Locks a 0.8 kg cabinet heater under the lower lip of its rail. Datum: the back plate's rear face, at the lower edge of the rail recess; z up, depth rearward.

- Rail lip: 1 or 1.5 thick, lower edge at z 0.3 to 0.6. It must snap in with 60 N or less and be clamped without play.
- Guides: ribs 18.4 apart. Three pairs of lips, 15.4 apart and 2.2 off the plate, each 8 long, with tops at z −6.7, −26.7 and −67.2.
- Spring: 4 mm coil, 29 long when free, 23 fitted, foot at z −25.5, on a fixed seat 4 wide, 4 deep and 2 high. It gives 16 N, and 24 N after 3 mm of travel.
- Two fixed stops at z −39, one each side and 12.4 apart, end the travel. The plate's lower edge is at z −64.2.
- A screwdriver comes from the front, 16 mm or more to the right of the middle, near z −104.
- Room behind the plate: 7 mm.
- 20,000 pieces yearly.

Snapping in by hand sets the ramp. At 36° to the push and friction of 0.25, the 24 N spring asks for 24/(cot 50° − 0.25) = 41 N. Between the plate and the nose a wedge rises from 0.5 to 1.5 mm. Both lips meet it before the latch is fully up, so the spring clamps the rail.

The latch is moulded in glass-filled polyamide. Its body is 15 wide and 5.3 deep, cored beside the spring's pocket. Three pairs of ears, 1.9 thick, run under the lips with 0.3 mm of play. Placed 6 mm high, they miss the lips, so the latch drops in flat and slides down.

A tongue, 22 long, then snaps a 0.8 mm barb under the plate's edge and keeps the latch from rising. Its strain is about 1.5 x 1.9 x 0.8/19² = 0.6%. The tail turns aside to an eye of 5 x 2 mm at 16.5 mm, where the screwdriver pulls.

The model, in OpenSCAD:

```openscad
// Rail latch. Drops in above its working place and slides down until its barb snaps under the back plate. On the rail its wedge takes the spring's force.
// Drawn in its place in the heater: the brief's datum is at y = BASE_REAR (34), z = RAIL_LOW (107.2).

$fn = 96;
eps = 0.01;

DRAFT = 0.6;
PLAY = 0.2;
CORNER_R = 0.5;
LEAN = tan(DRAFT);
BODY_Z = 43;
BASE_FRONT = -12;
BASE_REAR = 34;
WALL = 2;
BAY_W = 20.2;
BAY_WALL = 1.6;
RIB_X = BAY_W / 2 + BAY_WALL - (BASE_REAR - BASE_FRONT) * LEAN - WALL / 2;
RAIL_Z = 125;
RAIL_RECESS = 35.6;
RAIL_SLOT = 1.6;
CLIP_H = 5.4;
RAIL_LOW = RAIL_Z - RAIL_RECESS / 2;
HOOK_T = 3;
LATCH_W = 15;
LATCH_L = 36;
LATCH_ENTRY = 6;
NOSE_H = 2.5;
WEDGE_Z0 = 0.5;
WEDGE_Z1 = 1.5;
RAMP_L = 3.4;
RAMP_ANGLE = 36;
EAR_L = 5;
EAR_ZS = [37.5, 78, 98];
TAIL_W = 12;
TONGUE_W = 5;
TONGUE_L = 22;
SLIT = 1;
EYE_X = 16.5;
EYE_W = 5;
EYE_H = 2;
COIL_D = 4;
COIL_L = 23;
COIL_Y = BASE_REAR + (COIL_D + PLAY) / 2;
COIL_Z = RAIL_LOW - 2.5 - COIL_L;
EAR_W = 2 * (RIB_X - PLAY) - WALL;
BARB = 0.8;

y0 = BASE_REAR + PLAY / 2;
y1 = BASE_REAR + CLIP_H;
pocket = COIL_L + WALL + LATCH_ENTRY + PLAY;
thin = BASE_REAR + WALL;
nose = BASE_REAR + RAIL_SLOT;
tail = TAIL_W / 2;
tab = EYE_X + EYE_W;
barb_z = BODY_Z - HOOK_T;

// A pad or pocket that has its full size at y0 and is drafted toward y1.
module block(x, z, width, height, y0, y1) {
    lean = abs(y1 - y0) * LEAN;
    translate([x, y0, z])
        rotate([y1 < y0 ? 90 : -90, 0, 0])
            linear_extrude(height = abs(y1 - y0), slices = 1,
                           scale = [1 - 2 * lean / width, 1 - 2 * lean / height])
                square([width, height], center = true);
}

// Extrudes a profile drawn in y and z across the latch.
module across() {
    rotate([90, 0, 90])
        linear_extrude(height = 2 * LATCH_W, center = true)
            children();
}

module ramp() {
    top = RAIL_LOW + NOSE_H - (y1 - y0) * LEAN;
    drop = RAMP_L * tan(RAMP_ANGLE);
    rise = RAMP_L * LEAN;
    across()
        polygon([
            [y1 + RAMP_L, top - 2 * drop - rise],
            [y1 + RAMP_L, top + drop + 2 * rise],
            [y1 - 2 * RAMP_L, top + drop + 2 * rise]
        ]);
}

module head() {
    difference() {
        block(0, RAIL_LOW + (NOSE_H - LATCH_L) / 2, LATCH_W, LATCH_L + NOSE_H, y0, y1);
        ramp();
        // wedge and slot for the lower lip of the rail
        across()
            polygon([
                [BASE_REAR, RAIL_LOW + WEDGE_Z0],
                [nose, RAIL_LOW + WEDGE_Z1],
                [nose, RAIL_Z],
                [BASE_REAR, RAIL_Z]
            ]);
    }
}

// the tail turns aside to the eye, where the screwdriver comes in from the front
module tail_outline() {
    offset(r = -WALL) offset(delta = WALL)
        offset(r = WALL) offset(delta = -WALL)
            polygon([
                [-tail, COIL_Z],
                [-tail, TAIL_W],
                [tail, 0],
                [tab, 0],
                [tab, EYE_H + 2 * WALL],
                [tail, tab],
                [tail, COIL_Z]
            ]);
}

module plan() {
    difference() {
        union() {
            tail_outline();
            for (z = EAR_ZS)
                translate([0, z])
                    square([EAR_W, EAR_L], center = true);
        }
        translate([EYE_X, WALL + EYE_H / 2])
            offset(r = CORNER_R)
                square([EYE_W - 2 * CORNER_R, EYE_H - 2 * CORNER_R], center = true);
        // a slit frees the tongue
        translate([-TONGUE_W / 2 - SLIT, barb_z - SLIT])
            square([TONGUE_W + 2 * SLIT, TONGUE_L + SLIT]);
    }
    translate([-TONGUE_W / 2, barb_z])
        square([TONGUE_W, TONGUE_L + eps]);
}

difference() {
    union() {
        head();
        translate([0, thin, 0])
            rotate([90, 0, 0])
                linear_extrude(height = thin - y0)
                    plan();
        block(0, BODY_Z - HOOK_T / 2, TONGUE_W, HOOK_T, y0 + eps, BASE_REAR - BARB);
    }
    block(0, COIL_Z + COIL_L - pocket / 2, COIL_D + 3 * PLAY, pocket,
          y0 - eps, COIL_Y + COIL_D / 2 + PLAY);
    // cored beside the spring
    for (x = [LATCH_W / 3, -LATCH_W / 3])
        block(x, RAIL_LOW - LATCH_L / 2, WALL, LATCH_L - 2 * WALL, y1 + eps, thin);
}
```
